This piece joins a gantry's bridge beam to the runner block that carries it. One sits at each end of the beam, and I want a single design for both: 200 a year.

Datum is the middle of the runner's top face, x pointing outward. The runner top is 47 mm across x and 39.4 along its rail. Four M4 screws come up through it at x ±19, y ±15, and stand 5 mm proud. The beam is a 30 x 30 profile with 8 mm slots. It comes from -x with its axis 21 mm up, and ends at x = 0. A rail on its top ends at x = -25.

At one end only, a 4 mm angle plate for a cable chain is screwed to the outer side by two M4 screws, 25 mm apart and 23.5 up. Its lower edge is 13 up.

The worst load is 24 N m about x, from someone leaning on the camera. Stay within 60 mm along the rail.

The block has to pass 24 N m from beam to runner without letting the beam rock. I mill it from 6061, 47 x 44 x 40 mm, with a socket 23.5 mm deep for the beam's end. The walls beside the beam are 6.8 mm thick and the floor is 6 mm.

The socket is 30.4 mm square so that any profile enters. An M6 countersunk screw up through the floor pulls the beam down, and an M5 set screw in the side pushes it against the far wall. Together they take up the play. The socket's corners have a radius of 2.5 mm, which a 5 mm cutter leaves, and so stay clear of the profile's, which is 3. With 3.1 mm, which would suit a 6 mm cutter, a beam that lies on the floor stops 0.1 mm short of the far wall.

At the runner, 24 N m over screw rows 30 mm apart is 800 N, or 400 N a screw. Five millimetres of M4 thread in aluminium carries that.

The outer side steps in 3.5 mm above a ledge 13 mm high, and the chain's angle plate stands on the ledge. Its two threads are in every block, so one part fits both ends. The upper outer edge has a 5 mm bevel.

The part in build123d (millimetres):

```python
"""End block. Stands on its runner block; the bridge beam enters from -x."""

import math
from build123d import *

BEAM = 30
RUNNER_ALONG = 30
RUNNER_ACROSS = 38
BLOCK_W, BLOCK_D, BLOCK_H, BLOCK_LEDGE, BLOCK_STEP, BLOCK_BEVEL = 47, 44, 40, 13, 3.5, 5
BLOCK_FLOOR, POCKET_PLAY, POCKET_CORNER, BLOCK_SCREW_X = 6, 0.4, 2.5, -11  # socket for the bridge beam; its screws take up the play, and its corners clear the profile's radius of 3
BLOCK_SET_X, BLOCK_SET_Z, BLOCK_SIDE_PITCH, BLOCK_SIDE_Z, BLOCK_SIDE_TAP = -7, 15, 25, 23.5, 10.5
EDGE = 0.5  # edge break and lead-in
PITCH = {2: 0.4, 2.5: 0.45, 3: 0.5, 4: 0.7, 5: 0.8, 6: 1}
CLEAR = {2: 2.4, 2.5: 2.9, 3: 3.4, 4: 4.5, 5: 5.5, 6: 6.6}
TAP_DEPTH = {3: 7, 4: 7.5}
SUNK = 2.24  # a countersunk head's width, in thread diameters
DOWN = (Align.CENTER, Align.CENTER, Align.MAX)
X, Y, Z = Vector(1, 0, 0), Vector(0, 1, 0), Vector(0, 0, 1)


def facing(at, way, along=None):
    """The place at a point whose z looks out along way."""
    return Plane(origin=at, x_dir=along, z_dir=way).location


def grid(a, b):
    return [(i * a / 2, j * b / 2) for i in (-1, 1) for j in (-1, 1)]


def row(count, pitch):
    return [(k - (count - 1) / 2) * pitch for k in range(count)]


def hole(d, depth):
    Cylinder(d / 2, depth, align=DOWN, mode=Mode.SUBTRACT)


def tapped(d, depth):
    """A blind thread, drilled three pitches deeper."""
    hole(d, depth)
    hole(d - PITCH[d], depth + 3 * PITCH[d])


def cone_depth(d, mouth, angle):
    return (mouth - d) / 2 / math.tan(math.radians(angle / 2))


def sunk(d, mouth, depth, angle=90):
    """A hole with a countersink or lead-in."""
    hole(d, depth)
    Cone(d / 2, mouth / 2, cone_depth(d, mouth, angle), align=DOWN, mode=Mode.SUBTRACT)


side, outer = BLOCK_W / 2, BLOCK_W / 2 - BLOCK_STEP
with BuildPart() as block:
    with BuildSketch(Plane.XZ):
        Polygon((-side, 0), (side, 0), (side, BLOCK_LEDGE), (outer, BLOCK_LEDGE), (outer, BLOCK_H - BLOCK_BEVEL),
                (outer - BLOCK_BEVEL, BLOCK_H), (-side, BLOCK_H), align=None)
    extrude(amount=BLOCK_D / 2, both=True)
    chamfer(block.edges().group_by(Axis.Z)[-1].sort_by(Axis.X)[:-1], EDGE)
    with BuildSketch(Plane.YZ):
        with Locations((0, BLOCK_FLOOR + (BEAM + POCKET_PLAY) / 2)):
            RectangleRounded(BEAM + POCKET_PLAY, BEAM + POCKET_PLAY, POCKET_CORNER)
    extrude(amount=-side, mode=Mode.SUBTRACT)
    chamfer(block.faces().sort_by(Axis.X)[0].inner_wires()[0].edges(), EDGE)
    with Locations(*[facing((x, y, 0), -Z) for x, y in grid(RUNNER_ACROSS, RUNNER_ALONG)]):
        tapped(4, TAP_DEPTH[4])
    with Locations(facing((BLOCK_SCREW_X, 0, 0), -Z)):
        sunk(CLEAR[6], SUNK * 6, BLOCK_FLOOR)
    with Locations(*[facing((outer, y, BLOCK_SIDE_Z), X) for y in row(2, BLOCK_SIDE_PITCH)]):
        tapped(4, BLOCK_SIDE_TAP)
    with Locations(facing((BLOCK_SET_X, -BLOCK_D / 2, BLOCK_SET_Z), -Y)):
        hole(5, (BLOCK_D - BEAM) / 2)

result = block.part
```
